A vertical ram needs an end stop at each end of its travel. Your part is fixed to the ram's back, a 4 mm steel plate, and holds a polyurethane buffer, 30 mm in diameter with an M8 stud 12 mm long. The buffer strikes a fixed block.

Datum is the ram's back face and its centre line. The fixed block is 30 mm wide, centred 41 mm to the right, and spans 4.5 to 56.5 mm behind the face. Between stops the part travels past guide blocks. Their bodies begin 60 mm right of centre, and their flanges overhang from 45 mm, starting 40.5 mm behind the face. The screw heads in the flanges stand 2 mm proud, at 38.5 mm. A resin ledge ends 20 mm right of centre.

Worst case is a runaway drive plus the ram's weight, 4.3 kN along the ram. Dusty. 24 a year.

The trouble is the thin plate behind, not the lug. The buffer's axis has to stand off the ram, and 4.3 kN at 20 mm gives 86 N m that tries to peel the lug away. A foot 80 mm long turns that into a couple of 86,000 / 80 = 1.1 kN at its ends. A foot 35 mm long would make it 2.5 kN.

So the lug is a piece of mild steel flat bar, 30 × 35 mm, sawn 80 mm long and welded on. At 30 mm wide and centred on the fixed block, it clears the resin ledge by 6 mm and the guide bodies by 4 mm. At 35 mm high it passes 5.5 mm under the flanges and 3.5 mm under their screw heads.

The end face has an M8 thread, 15 mm deep and 20 mm above the foot. The buffer then spans 5 to 35 mm behind the ram and lands fully on the block.

The part in FreeCAD (millimetres):

```python
"""Z lug, which carries the buffer on the ram's back.

The origin is the middle of the foot, on the ram's back and 41 mm right of its centre line.
z points away from the ram, and +y along it toward the fixed block.
"""

import FreeCAD as App
import Part
from FreeCAD import Vector

FRONT = Vector(0, -1, 0)
PITCH = {3: 0.5, 4: 0.7, 5: 0.8, 6: 1, 8: 1.25, 10: 1.5, 20: 2.5}
TAP_DRILL = {3: 2.5, 4: 3.3, 5: 4.2, 6: 5, 8: 6.8, 10: 8.5}
Z_STOP_W = 30
Z_LUG_H = 35
Z_LUG_L = 80
Z_BUFFER = (30, 15)


def drill_tapped(shape, size, mouth, along, thread_depth):
    """Blind tapped hole, drilled from its mouth."""
    d = TAP_DRILL[size]
    depth = thread_depth + 2 * PITCH[size]
    shape = shape.cut(Part.makeCylinder(d / 2, depth, mouth, along))
    shape = shape.cut(Part.makeCone(d / 2, 0, 0.3 * d, mouth + along * depth, along))
    return shape.cut(Part.makeCylinder(size / 2, thread_depth, mouth, along))


plate = Part.makeBox(Z_STOP_W, Z_LUG_L, Z_LUG_H, Vector(-Z_STOP_W / 2, -Z_LUG_L / 2, 0))

result = drill_tapped(plate, 8, Vector(0, Z_LUG_L / 2, Z_LUG_H - Z_BUFFER[0] / 2), FRONT, 15)
Part.show(result)
```
